- Holds a removable bar with suction cups to the end of a frame rail. Two clamps hold each bar.
- Bar: square tube 50 x 50 x 3 mm, its outer corners rounded at 6 mm, lying across the clamp.
- Behind the bar the rail ends in a plate with four M8 threads, 60 mm apart across the bar and 62 mm along it.
- Each bar carries up to 200 kg, in any direction as the frame turns, so it may also try to slide lengthwise.
- Glaziers take the bars off on site with one key.
- Outdoors; 480 a year.

The bar comes off often, so I leave it undrilled here and grip it between two flat plates. This is the outer one: 84 x 86 mm, 10 mm thick, S355, cut by laser and painted, with 8 mm corners.

Four 9 mm holes match the threads. Across the bar, M8 screws 60 mm apart pass it with 1 mm on each side, so they also keep it in place sideways.

Lengthwise, friction holds. At only 5 kN a screw the clamp presses with 20 kN, and two faces at 0.15 hold 6 kN; the bar's 2 kN is shared by two clamps. The tube's corners are round, so its flat face ends 19 mm from the middle. The screws pull 11 mm outside that, which bends the plate with 110 N m, about 77 MPa. It stays flat enough to press along both edges of that face.

CAD program (CadQuery, mm):

```python
"""Clamp plate."""

import cadquery as cq

HEAVY = 10
CLEAR = {3: 3.4, 4: 4.5, 5: 5.5, 6: 6.6, 8: 9, 10: 11, 12: 13.5, 16: 17.5, 20: 22}
CLAMP_PLATE, CLAMP_BOLTS = (84, 86), (60, 62)

d = CLEAR[8]

w, h = CLAMP_PLATE
result = (
    cq.Workplane("XY")
    .box(w, h, HEAVY, centered=(True, True, False))
    .edges("|Z")
    .fillet(8)
    .faces(">Z")
    .workplane(origin=(0, 0, HEAVY))
    .rarray(*CLAMP_BOLTS, 2, 2)
    .hole(d)
)
```
